- Part of a track tensioner. It clamps the idler's axle to a 15.88 mm plate and moves it along a slot 16.4 mm wide.
- Datum: the axle's centre, on the plate's inner face.
- The axle's 16 mm spigot enters the slot 9 mm from the outer face. An M8 screw through the axle reaches 8.5 mm past the inner face.
- An M6 jack screw pushes toward the bow, 16 mm off the inner face. With the belt tight its tip is 47 mm astern of the axle.
- Travel: 6 mm toward the bow, 24 mm back.
- Belt pull: 750 N.
- Room: 32 mm off the plate, 40 mm above the axle, 25 mm toward the bow.
- Wet with sea water and grit; 60 a year.

The slider has to guide, clamp and be pushed, so it is one block with a tongue. I mill it from 6061 flat bar, with tongue and thread in one set-up so that they line up.

The tongue is 16 mm wide, 0.4 mm under the slot, and 40 mm long, so the block can't twist when the screw is tightened. It is 6 mm deep. With the 9 mm spigot that makes 15 mm in a 15.88 mm plate, so the two never touch and the screw clamps the plate.

The M8 thread runs right through, and the screw engages 14.5 mm of it. The body is 62 x 30 x 22 mm. Its tail reaches 47 mm back to the jack screw, which lands 6 mm inside the far face.

CAD program (CadQuery, mm):

```python
"""Slider."""

import cadquery as cq

SLIDER = (62, 30, 22)
SLIDER_TAIL = 47
TONGUE = (40, 16, 6)
TONGUE_RUN = TONGUE[0] - TONGUE[1]
TAP = 8

tongue = (
    cq.Workplane("XY")
    .center(TONGUE_RUN / 2, 0)
    .slot2D(*TONGUE[:2])
    .extrude(-TONGUE[2])
)

result = (
    cq.Workplane("XY")
    .box(*SLIDER, centered=(True, True, False))
    .translate((SLIDER_TAIL - SLIDER[0] / 2, 0, 0))
    .union(tongue)
    .faces(">Z")
    .workplane(origin=(0, 0, 0))
    .hole(TAP)
)
```
